Design the visible surround of a touch screen on an instrument's front panel. The panel is 2 mm sheet with an opening of 176.6 × 116.6, corners R4, whose centre is the datum; a flat frame of 200 × 136 behind the panel must be drawn against it from the rear, so that nothing shows in front. The screen's active area, 154 × 85, lies centred 5 above the datum and must stay open, but for rounding of up to R2 in its corners. Users press the screen with bare or gloved fingers and wipe the front with alcohol. Loads are those of a hand. 120 are needed a year.

Clamping from behind calls for blind threads, which need depth that sheet does not have. The bezel is therefore milled from 6061 plate, back first, and powder coated; at 120 a year a mould would not pay.

The face is 184 × 124 and stands 6 proud, covering the panel's edge by 3.7 all round. A spigot of 176 × 116 centres it in the opening. The spigot is 1.8 deep, less than the panel's 2, so the frame clamps the panel and not the spigot. Four M3 threads sit at ±82 and ±52.5, in the margin beside the window. With their core holes they go 6.6 into a total of 7.8, which leaves a skin of 1.2 in front. The window's corners keep the cutter's radius of 1.6. Its front edge is chamfered 0.3 where fingers pass, and the outer edge 0.5.

The model, in OpenSCAD:

```openscad
// Bezel.

$fn = 96;

eps = 0.01;

SIDES = [-1, 1];
CORNERS = [for (a = SIDES, b = SIDES) [a, b]];
PITCH = 0.5;       // M3
EDGE_BREAK = 0.3;  // on the rims of openings that a hand meets
BEZEL_W = 184;
BEZEL_H = 124;
BEZEL_R = 8;
BEZEL_PROUD = 6;
BEZEL_CHAMFER = 0.5;
VIEW_W = 154;
VIEW_H = 85;
VIEW_UP = 5;
VIEW_R = 1.6;      // the cutter's radius in the corners
BEZEL_LAP = 4;
BEZEL_SPIGOT = 1.8;
BEZEL_SCREWS = [for (c = CORNERS) [c[0] * 82, c[1] * 52.5]];


// A block w by h with corners of radius r; its sides lean out by flare at the top.
module rounded_block(w, h, r, height, flare = 0) {
    hull()
        for (c = CORNERS)
            translate([c[0] * (w / 2 - r), c[1] * (h / 2 - r), 0])
                cylinder(r1 = r, r2 = r + flare, h = height);
}

// Blind thread, upwards from z = 0; the core hole runs two pitches deeper.
module tap(m, depth, pitch = PITCH) {
    translate([0, 0, -eps]) {
        cylinder(d = m, h = depth + eps);
        cylinder(d = m - pitch, h = depth + 2 * pitch + eps);
    }
}

module plate() {
    rounded_block(BEZEL_W, BEZEL_H, BEZEL_R, BEZEL_PROUD - BEZEL_CHAMFER);
    // overlaps the straight part, so that the chamfer starts at its top
    hull() {
        rounded_block(BEZEL_W, BEZEL_H, BEZEL_R, BEZEL_PROUD - BEZEL_CHAMFER);
        translate([0, 0, BEZEL_PROUD - BEZEL_CHAMFER])
            rounded_block(BEZEL_W, BEZEL_H, BEZEL_R, BEZEL_CHAMFER, -BEZEL_CHAMFER);
    }
}

module spigot() {
    translate([0, 0, -BEZEL_SPIGOT])
        rounded_block(BEZEL_W - 2 * BEZEL_LAP, BEZEL_H - 2 * BEZEL_LAP,
                      BEZEL_R - BEZEL_LAP, BEZEL_SPIGOT + eps);
}

module view() {
    translate([0, VIEW_UP, 0]) {
        translate([0, 0, -BEZEL_PROUD])
            rounded_block(VIEW_W, VIEW_H, VIEW_R, 2 * BEZEL_PROUD + eps);
        translate([0, 0, BEZEL_PROUD - EDGE_BREAK])
            rounded_block(VIEW_W, VIEW_H, VIEW_R, EDGE_BREAK + eps, EDGE_BREAK + eps);
    }
}

difference() {
    union() {
        plate();
        spigot();
    }
    view();
    for (p = BEZEL_SCREWS)
        translate([p[0], p[1], -BEZEL_SPIGOT])
            tap(3, 5.6);
}
```
